The motor shaft of a robot's wrist joint drives a strain-wave gear, while a still narrower cable tube runs through its middle.

All positions are from the front face of the gear's wave generator, z = 0:
- Wave generator: z = 0 to 5, 15 mm bore with a flat 7.2 mm from the axis. It is pressed on with retaining compound, which keeps the thrust from drawing it off the front.
- Spacer rings, 2 mm wide and 17 mm outside: at z = 5 and z = 35.5.
- Ball bearings 15 × 24 × 5 mm: at z = 7 and z = 30.5.
- Magnet ring: steel, 18 mm bore, 23.2 mm outside, z = 14.5 to 28, put on from the front.
- Nut M15 × 0.5 with an encoder ring: z = 37.5 to 42.7. A sensor follows, so nothing may stand beyond it.
- Cable tube: 12 mm outside, turns at a different speed and must not touch.
- Peak torque 0.42 N m, 1,500 rpm, thrust up to 64 N.
- 36 a year.

The cable tube decides the shape. A 12.8 mm bore leaves 0.4 mm round the tube, and the 15 mm bearings leave a wall of only 1.1 mm. That is enough: 0.42 N m gives about 1.3 MPa in torsion. 7075-T6 is strong enough for the fine thread, under which about 0.8 mm of wall remains, and it keeps the rotor light.

The shaft is turned, 42.7 mm long. The bearing journals are 15.01 mm, a light press. Between them, 17 mm shoulders stop both inner rings. The magnet seat is 18.02 mm, a press fit, and ends at a 19.6 mm collar. The ring slides over the front shoulder and stops at the collar, so its position needs no gauge.

One flat is milled at the front, 7.2 mm from the axis and 5 mm long, to drive the wave generator. It leaves 0.8 mm of wall. Behind the rear journal the shaft drops to 15 mm for the nut's thread.

The part in FreeCAD (millimetres):

```python
"""Rotor shaft. Its front end, z = 0 in the brief, lies at z = 18.5 here."""

import FreeCAD as App
import Part
from FreeCAD import Vector

PRESS = 0.02  # interference of pressed seats
LIGHT_PRESS = 0.01  # interference of bearing seats
BALL_BORE = 15
BALL_W = 5
SPACER_L = 2
SHAFT_BORE, SHAFT_SHOULDER, SHAFT_FLAT = 12.8, 17, 7.2
BOARD_Z = 62.5
TRACK_GAP = 1.3
SHAFT_END = BOARD_Z - TRACK_GAP
NUT_Z = 56


class Small:
    """The unit of J5 to J7: strain-wave set of size 17, and motor 38 x 10"""
    SPLINE_Z, SPLINE_END = 18.5, 23.5
    FRONT_BALL_Z, REAR_BALL_Z = SPLINE_END + SPACER_L, NUT_Z - SPACER_L - BALL_W
    ROTOR_BORE, ROTOR_Z, ROTOR_END = 18, 33, 46.5


def turn(section):
    """Revolves a half section, given as (radius, z), about z."""
    points = [Vector(r, 0, z) for r, z in section]
    face = Part.Face(Part.makePolygon(points + points[:1]))
    return face.revolve(Vector(0, 0, 0), Vector(0, 0, 1), 360)


def rotor_shaft_section(u):
    """The magnets' steel ring is pressed on from the front, up to the collar."""
    journal, shoulder, seat, front = (BALL_BORE + LIGHT_PRESS) / 2, SHAFT_SHOULDER / 2, (u.ROTOR_BORE + PRESS) / 2, u.FRONT_BALL_Z + BALL_W
    return [(journal - 0.3, u.SPLINE_Z), (journal, u.SPLINE_Z + 0.3), (journal, front), (shoulder, front), (shoulder, u.ROTOR_Z), (seat - 0.3, u.ROTOR_Z), (seat, u.ROTOR_Z + 0.3),
            (seat, u.ROTOR_END), (seat + 0.8, u.ROTOR_END), (seat + 0.8, u.ROTOR_END + 1.5), (shoulder, u.ROTOR_END + 1.5), (shoulder, u.REAR_BALL_Z), (journal, u.REAR_BALL_Z),
            (journal, NUT_Z - 1), (BALL_BORE / 2, NUT_Z - 0.5), (BALL_BORE / 2, SHAFT_END - 0.35), (BALL_BORE / 2 - 0.35, SHAFT_END), (SHAFT_BORE / 2, SHAFT_END), (SHAFT_BORE / 2, u.SPLINE_Z)]


def shaft_flat(u):
    """It drives the wave generator, and runs from the front end of the shaft to a wall."""
    return Part.makeBox(BALL_BORE - SHAFT_FLAT, 2 * BALL_BORE, u.SPLINE_END - u.SPLINE_Z,
                        Vector(SHAFT_FLAT, -BALL_BORE, u.SPLINE_Z))


u = Small

shaft = turn(rotor_shaft_section(u))
shaft = shaft.cut(shaft_flat(u))

result = shaft
Part.show(result)
```
